- Foot of a six-axis robot arm; also holds its first motor and cable entry.
- Datum: stand face z=0, turning axis x=y=0, front +x.
- Stand: M10 at (±105,±105), 8 mm dowels at (105,±78).
- Drive deck: Ø217.75 disc on z=136; M6 on R100 at ±25°, ±75°, ±125°; 6 mm dowel on R100 at 50°.
- Motor tail: 48 mm square at (−59,0), down to z=6.
- Seal's wear ring: bore Ø224.8, z=129 to 141.
- Turret: turns above z=131, out to R134; its Ø3 zeroing hole is at 75°, z=139.
- Stop pin: Ø16.03 at (97,0), from z=70 up; struck at z=156, leans 20° at up to 9 kN.
- Connector plate: 168×100 on x=−208, centred z=60; M4 at y=±77, z=17, 60, 103.
- Bottom lid: Ø210 on z=5.5, M4 on Ø197 every 60°.
- Cable clamp: M4 at (−135,−69.5), (−135,−20.5), driven from below.
- Sealing: gaskets under plate and lid; thread locker on their screws, whose holes run through the wall; copper sealing washers under the clamp's screws.
- Tilt 410 N·m; coolant splash; 300 a year.

This piece holds the deck and the seal's ring on one axis, takes the pin's blow and keeps splash out. It is a deep hollow shape, so at 300 a year I sand cast it in A356 round one core, mill it from three sides, drill the zeroing hole from a fourth and paint it. Draft is 1 to 1.2°. The foot and the top rim carry 2.5 mm of stock, the rear face 1.4 to 3.5 mm because of its draft, and the deck's bore 1.8 mm a side.

The pedestal wall is 6 mm. It is open to the rear box over about a quarter of its round, so the box shares the arm's load. But the wall that is left would bear the 410 N·m alone at about 4 MPa, so the box's sides and roof get 4 mm; its rear wall is 10 mm thick for the plate's threads. The pin is the hard case: 9 kN, 40 mm above the socket's mouth, is 360 N·m. So the socket is 46 mm deep, nearly three pin diameters, and its boss widens into the pedestal wall. Above it a pocket 44 mm wide leaves the pin 14 mm on each side to lean. The Ø184 mouth in the floor lets the core out and gives the motor's tail its room.

CAD program (CadQuery, mm):

```python
"""Base."""

import math
import cadquery as cq

X, Z = cq.Vector(1, 0, 0), cq.Vector(0, 0, 1)
STOCK, DRAFT = 2.5, 1.2                 # on castings; the foundry delivers them heat treated to T6, which has no step of its own
LEAD_IN = 0.5
FOOT, FOOT_T, FOOT_BOLTS = 246, 15, 210
PEDESTAL_R, PEDESTAL_TOP = 117, 141
BOX_X, BOX_W, BOX_Z0, BOX_Z1 = -208, 174, 5, 114
COLLAR_Z0 = 131


def polar(r, angle):
    return r * math.cos(math.radians(angle)), r * math.sin(math.radians(angle))


def outline(corners):
    """A polygon from (x, y) or (x, y, corner radius), counterclockwise."""
    points = [c[:2] for c in corners]
    face = cq.Sketch().polygon([*points, points[0]])
    for x, y, r in (c for c in corners if len(c) == 3):
        face = face.vertices(cq.NearestToPointSelector((x, y, 0))).fillet(r).reset()
    return face


def rounded(w, h, r):
    """A rounded rectangle."""
    return cq.Sketch().rect(w, h).vertices().fillet(r).reset()


def turned(corners, z=0):
    """A solid of revolution about the Z axis, from (r, z) or (r, z, corner radius)."""
    return cq.Workplane("XZ", origin=(0, 0, z)).placeSketch(outline(corners)).revolve(360, (0, 0), (0, 1))


PITCHES = {3: 0.5, 4: 0.7, 5: 0.8, 6: 1, 8: 1.25, 10: 1.5, 12: 1.75}


def holes(at, into, d, depth, kind="drill"):
    """Cutters for like holes: their mouths, the way in, diameter and depth. kind: drill, tap, ream, pin (reamed to the bottom), or spot (flat-bottomed, cut from above the mouth)."""
    r, core, drilled = d / 2, d / 2, depth
    if kind == "tap":
        core = round(d - PITCHES[d], 2) / 2
        drilled = depth + 1.6 * PITCHES[d]
    elif kind in ("ream", "pin"):
        core = round(d - 0.2, 1) / 2
        drilled = depth + (1 if kind == "ream" else 0)
    if kind == "spot":
        corners = [(0, -depth), (r, -depth), (r, 0), (0, 0)]
    else:
        under = [(core, depth), (core, drilled)] if drilled > depth else []
        corners = [(0, -0.6), (r, -0.6), (r, depth), *under, (0, drilled + (0.6 if kind == "pin" else 0.36) * core)]
    tool = turned(corners).val()
    return cq.Compound.makeCompound([tool.moved(cq.Location(cq.Plane(origin=p, normal=into))) for p in at])


def mirrored(points):
    return [*points, *[(-x, y) for x, y in points if x]]


BASE_FLOOR, BASE_LID_Z, BASE_LID_R, BASE_MOUTH_R = 12, 5.5, 105, 92
PEDESTAL_WALL, BOX_WALL = 6, 4
DECK_Z = 136
DECK_R = 109
DECK_BOLTS_R = 100
PANEL_Z = 60
WINDOW_W, WINDOW_H = 142, 78
PANEL_SCREWS = mirrored([(77, y) for y in (-43, 0, 43)])
BASE_CLAMP_AT = (-135, -45)
BASE_CLAMP_SPAN = 49

FOOT_HOLES_AT = mirrored([(FOOT_BOLTS / 2, s * FOOT_BOLTS / 2) for s in (-1, 1)])
FOOT_HOLES = holes([(x, y, 0) for x, y in FOOT_HOLES_AT], Z, 11, FOOT_T + 1)
FOOT_SPOTS = holes([(x, y, FOOT_T - 1.5) for x, y in FOOT_HOLES_AT], -Z, 22, 2, "spot")
FOOT_DOWELS = holes([(FOOT_BOLTS / 2, s * 78, 0) for s in (-1, 1)], Z, 8, 9, "ream")
BASE_LID_SEAT = cq.Workplane("XY", origin=(0, 0, -1)).circle(BASE_LID_R + 1.5).extrude(BASE_LID_Z + 1)
BASE_LID_HOLES = holes([(*polar(197 / 2, 60 * k), BASE_LID_Z) for k in range(6)], Z, 4, 8.5, "tap")
BASE_CLAMP_HOLES_AT = [(BASE_CLAMP_AT[0], BASE_CLAMP_AT[1] + s * BASE_CLAMP_SPAN / 2, BOX_Z0 + 0.5) for s in (-1, 1)]
BASE_CLAMP_HOLES = holes(BASE_CLAMP_HOLES_AT, Z, 4.5, 8)
BASE_CLAMP_SPOTS = holes(BASE_CLAMP_HOLES_AT, Z, 10, 1, "spot")
DECK_DEPTH = PEDESTAL_TOP - DECK_Z
DECK_SEAT = turned([(0, 0), (DECK_R, 0), (DECK_R, DECK_DEPTH - LEAD_IN), (DECK_R + LEAD_IN + 0.3, DECK_DEPTH + 0.3), (0, DECK_DEPTH + 0.3)], DECK_Z)
J1_SEAL = (228, 244, 8)
WEAR_RING_T = 1.5
BAND_R, BAND_H = J1_SEAL[0] / 2 - WEAR_RING_T, PEDESTAL_TOP - COLLAR_Z0 + 2
J1_SEAL_BAND = turned([(BAND_R, 0), (BAND_R + 6, 0), (BAND_R + 6, BAND_H + 1), (BAND_R - LEAD_IN - 1, BAND_H + 1), (BAND_R, BAND_H - LEAD_IN)], COLLAR_Z0 - 2)
DECK_HOLES_AT = [(*polar(DECK_BOLTS_R, s * a), DECK_Z) for a in (25, 75, 125) for s in (1, -1)]
DECK_HOLES = holes(DECK_HOLES_AT, -Z, 6, 12, "tap")
DECK_DOWEL_AT = [(*polar(DECK_BOLTS_R, 50), DECK_Z)]
DECK_DOWEL = holes(DECK_DOWEL_AT, -Z, 6, 8, "ream")
PANEL_HOLES = holes([(BOX_X, y, PANEL_Z + z) for y, z in PANEL_SCREWS], X, 4, 12, "tap")
J1_PIN = (16, 96)
J1_PIN_R = 97
J1_PIN_Z = 116
J1_STOP_DEPTH = 46
J1_STOP = holes([(J1_PIN_R, 0, J1_PIN_Z)], -Z, J1_PIN[0], J1_STOP_DEPTH, "ream")
J1_STOP_VENT = holes([(J1_PIN_R, 0, J1_PIN_Z - J1_STOP_DEPTH)], -Z, 8, 7)
J1_LEAN_AT, J1_LEAN_ROOM = (J1_PIN_R - 4, 0, J1_PIN_Z), (28, 44, 10.5)        # the base and the deck leave the pin room to lean 28 degrees each way
J1_ZERO_WAY = cq.Vector(*polar(1, 75), 0)
# Each axis has one on either link. At the axis's zero both lie in one plane through it, and a slotted gauge slips over two pins set in them.
BASE_ZERO = holes([J1_ZERO_WAY * (PEDESTAL_R - 2) + Z * 122], -J1_ZERO_WAY, 3, 4, "pin")


def base_skin():
    rear = BOX_X - STOCK - 1
    top = PEDESTAL_TOP + STOCK
    at_foot = cq.Workplane("XY", origin=(0, 0, FOOT_T))
    foot = at_foot.placeSketch(rounded(FOOT, FOOT, 8)).extrude(-FOOT_T - STOCK, taper=DRAFT)
    wall = turned([
        (0, FOOT_T - 3), (PEDESTAL_R + 5, FOOT_T - 3), (PEDESTAL_R + 5, FOOT_T),
        (PEDESTAL_R, FOOT_T, 4.5), (PEDESTAL_R - 2.3, top), (0, top),
    ])
    plan = (
        cq.Sketch()
        .push([((rear - 60) / 2, 0)])
        .rect(-rear - 60, BOX_W + 2)
        .reset()
        .circle(PEDESTAL_R - 0.5)
        .clean()
        .reset()
        .vertices(cq.selectors.BoxSelector((-80, -BOX_W, -1), (-70, BOX_W, 1)))
        .fillet(14)
        .reset()
    )
    box = (
        cq.Workplane("XY", origin=(0, 0, FOOT_T))
        .placeSketch(plan)
        .extrude(BOX_Z1 - FOOT_T, taper=DRAFT)
        .edges(">Z")
        .edges("not <X")
        .fillet(4)
    )
    under = cq.Workplane("XY", origin=(0, 0, FOOT_T)).placeSketch(plan).extrude(BOX_Z0 - FOOT_T, taper=DRAFT)
    return foot.union(wall).union(box.union(under))


def stop_boss():
    """The J1 stop pin's socket. It widens into the base's wall; its round head feeds it in the mould, and is milled away."""
    z0 = J1_PIN_Z - J1_STOP_DEPTH - 6
    sections = []
    for z, wall, angle in ((z0, 4.5, 8), (J1_PIN_Z, 11, 13)):
        r = J1_PIN[0] / 2 + wall
        half = [(J1_PIN_R - r, r - 4, r - 6), (*polar(PEDESTAL_R - 8.5, angle), 10), polar(PEDESTAL_R - 5, angle + 8), polar(PEDESTAL_R + 5, angle + 8)]
        section = outline([*[(x, -y, *c) for x, y, *c in half], *half[::-1]])
        sections.append(section.moved(cq.Location((0, 0, z - z0))))
    boss = cq.Workplane("XY", origin=(0, 0, z0)).placeSketch(*sections).loft(ruled=True)
    head = (
        cq.Workplane("XY", origin=(J1_PIN_R, 0, J1_PIN_Z))
        .circle(J1_LEAN_ROOM[0] / 2)
        .extrude(DECK_Z + STOCK - J1_PIN_Z)
    )
    return boss.union(head)


def base_room():
    top, inner = PEDESTAL_TOP + STOCK + 1, BOX_X + 10
    room = turned([
        (0, -STOCK - 1), (BASE_MOUTH_R, -STOCK - 1), (BASE_MOUTH_R, BASE_FLOOR),
        (PEDESTAL_R - PEDESTAL_WALL, BASE_FLOOR, 4), (PEDESTAL_R - PEDESTAL_WALL - 1.8, DECK_Z - 24),
        (DECK_R - 1.8, DECK_Z - 14), (DECK_R - 1.8, top), (0, top),
    ])
    low, high = BOX_W / 2 + 1 - BOX_WALL, BOX_W / 2 - 1 - BOX_WALL
    box = (
        cq.Workplane("YZ", origin=(inner, 0, 0))
        .polyline([(low, BASE_FLOOR), (high, BOX_Z1 - BOX_WALL), (-high, BOX_Z1 - BOX_WALL), (-low, BASE_FLOOR)])
        .close()
        .extrude(-inner - 66)
        .edges("not >X")
        .fillet(3)
    )
    window_x = BOX_X - STOCK - 3
    window = (
        cq.Workplane("YZ", origin=(window_x, 0, PANEL_Z))
        .placeSketch(rounded(WINDOW_W, WINDOW_H, 8))
        .extrude(inner + 5 - window_x)
    )
    room = room.union(box).union(window)
    boss = turned([(0, -30), (10, -18, 4), (10, STOCK), (0, STOCK)])
    for p in DECK_HOLES_AT + DECK_DOWEL_AT:
        room = room.cut(boss.translate(p))
    return room.cut(stop_boss())


# the stock comes off the underside, the top and the rear
finished = (
    cq.Workplane("XY")
    .box(FOOT - BOX_X, 2 * FOOT, PEDESTAL_TOP, centered=(False, True, False))
    .translate((BOX_X, 0, 0))
)
base = base_skin().cut(base_room()).intersect(finished)

for tool in (BASE_LID_SEAT, DECK_SEAT, J1_SEAL_BAND, FOOT_HOLES, FOOT_SPOTS, FOOT_DOWELS, BASE_LID_HOLES, BASE_CLAMP_HOLES, BASE_CLAMP_SPOTS, DECK_HOLES, DECK_DOWEL, PANEL_HOLES):
    base = base.cut(tool)

lean_room = cq.Workplane("XY", origin=J1_LEAN_AT).placeSketch(rounded(*J1_LEAN_ROOM)).extrude(PEDESTAL_TOP - J1_PIN_Z)
base = base.cut(lean_room).cut(J1_STOP).cut(J1_STOP_VENT).cut(BASE_ZERO)

result = base
```
